The stem joins a pipette's thumb button to its metering spindle. Heights z count from the root of the spindle's knurl; mm.

- Spindle: brass, diamond knurl 3.8 across from z = 0 to its end at z = 9, tapped M2, 5.2 deep.
- The stem's end at z = 0 passes a 9 mm hole and lands on a nut when the dial reaches its low stop. Forcing the dial there pushes the stem up with an estimated 330 N.
- A face at z = 10.6 lands on a stop collar's floor, which has an 8.5 hole and lies in an 11.4 recess: up to 35 N.
- Guide bore: with the button fully down its lower end, 10.87 across, is at z = 25.1. It widens upward by 0.6° a side. Travel is 19.
- Button cap: ten-sided socket, 16.4 across corners at z = 45.4, leaning in 3° over 4.7, with a bead below. Its 8.2 spigot reaches 4 down from z = 50.1.
- Dial torque: about 40 N mm.
- 50,000 a year.

The stem slides in a guide and must not need oil, so it is moulded in acetal. Above the spindle it is hollow, with walls near 1.6 mm, formed by one long core from the head.

A 3.7 mm bore presses onto the 3.8 mm knurl and carries the dial's torque. A press fit alone should not face 330 N, so a 3.6 mm floor above the spindle's end takes an M2 screw and washer.

Below, an 8 mm spigot passes through the collar. The step at z = 10.6, from 8 to 10.4 mm, is the stop face: 35 N on the 28 mm² that meet the collar's floor is 1.2 MPa. From there the stem widens to 11.2 mm at the same 0.6° as the guide. With the button down the play is 0.08 mm a side.

The ten-sided head drives the cap, and the cap's bead catches under its edge. The head is hollowed from below to keep its walls thin. The 8.0 mm bore at the top grips the cap's spigot.

CAD program (OpenSCAD, mm):

```openscad
// Button stem.

$fn = 96;

DRAFT = 0.6;  // degrees
SLOPE = tan(DRAFT);
GRIP = 0.1;  // on the diameter, in the knurled press fits
LEAD = 0.8;
LEAST = 50;
READING = 100;
PER_TURN = 10;
STROKE = READING / PER_TURN * LEAD;
SINK = (READING - LEAST) / PER_TURN * LEAD;
BLOW_OUT = 3;
OVERRUN = LEAD / 2;  // the stops lie half a turn beyond each end of the scale
WALL = 1.6;
SHELF_Z = 92.5;
SHELF_T = 2.5;
KNURL_D = 3.8;
KNURL_L = 9;
STEM_Z = SHELF_Z + SINK + OVERRUN;
COLLAR_Z = SHELF_Z + SHELF_T + BLOW_OUT;
COLLAR_FLOOR = 1.5;
SPIGOT_D = 8;
SPIGOT_L = COLLAR_Z + COLLAR_FLOOR + STROKE - STEM_Z;
STEM_D = 11.2;
KNOB_R = 8.2;
STEM_FLOOR = SPIGOT_L + 2;
KNOB_H = 4.7;
KNOB_TAPER = 3;
BEAD_H = 0.8;
CAP_SEAT = 4;
CAP_Z = 141.5;
FACETS = 10;
KNOB_Z = CAP_Z + BEAD_H;

eps = 0.01;
ARC_STEPS = 12;

// The button stem, z above its shoulder.
function stem_r(z) = STEM_D / 2 - (KNOB_Z + KNOB_H - WALL - STEM_Z - SPIGOT_L - z) * SLOPE;

function unit(v) = v / norm(v);

// The arc that rounds corner p between its neighbours a and b.
function fillet(a, p, b, radius) =
    let (
        u = unit(a - p),
        v = unit(b - p),
        half = acos(u * v) / 2,
        centre = p + unit(u + v) * radius / sin(half),
        from = p + u * radius / tan(half) - centre,
        start = atan2(from[1], from[0]),
        sweep = -sign(u[0] * v[1] - u[1] * v[0]) * (180 - 2 * half)
    )
    [for (i = [0 : ARC_STEPS])
        let (angle = start + sweep * i / ARC_STEPS)
        centre + radius * [cos(angle), sin(angle)]];

// A revolved profile, of corners [radius, height] or [radius, height, fillet].
module revolved(points) {
    n = len(points);
    xy = [for (p = points) [p[0], p[1]]];
    rotate_extrude()
        polygon([for (i = [0 : n - 1])
            each len(points[i]) == 3
                ? fillet(xy[(i + n - 1) % n], xy[i], xy[(i + 1) % n], points[i][2])
                : [xy[i]]]);
}

head = KNOB_Z - STEM_Z;
r = STEM_D / 2;
hole = (KNURL_D - GRIP) / 2;
top = head + KNOB_H;
web = head + KNOB_H - WALL;

module knob() {
    difference() {
        translate([0, 0, head])
            cylinder(h = KNOB_H, r1 = KNOB_R,
                     r2 = KNOB_R - KNOB_H * tan(KNOB_TAPER) / cos(180 / FACETS), $fn = FACETS);
        revolved([[0, head - eps], [r + 1.15, head - eps], [r + 1.15, head],
                  [r + 1.05, web, 0.4], [0, web]]);
    }
}

difference() {
    union() {
        knob();
        revolved([[0, 0], [SPIGOT_D / 2 - 0.6, 0], [SPIGOT_D / 2 - 0.1, 1],
                  [SPIGOT_D / 2, SPIGOT_L, 0.2],  // the spigot leads into the collar
                  [stem_r(0), SPIGOT_L], [r, web], [r, web + eps], [0, web + eps]]);
    }
    revolved([[0, -eps], [hole + 0.5, -eps], [hole + 0.5, 0], [hole, 0.7], [hole, KNURL_L],
              [1.2, KNURL_L], [1.3, STEM_FLOOR], [r - 2, STEM_FLOOR, 0.8],
              [r - WALL, top - CAP_SEAT], [r - WALL, top + eps], [0, top + eps]]);
}
```
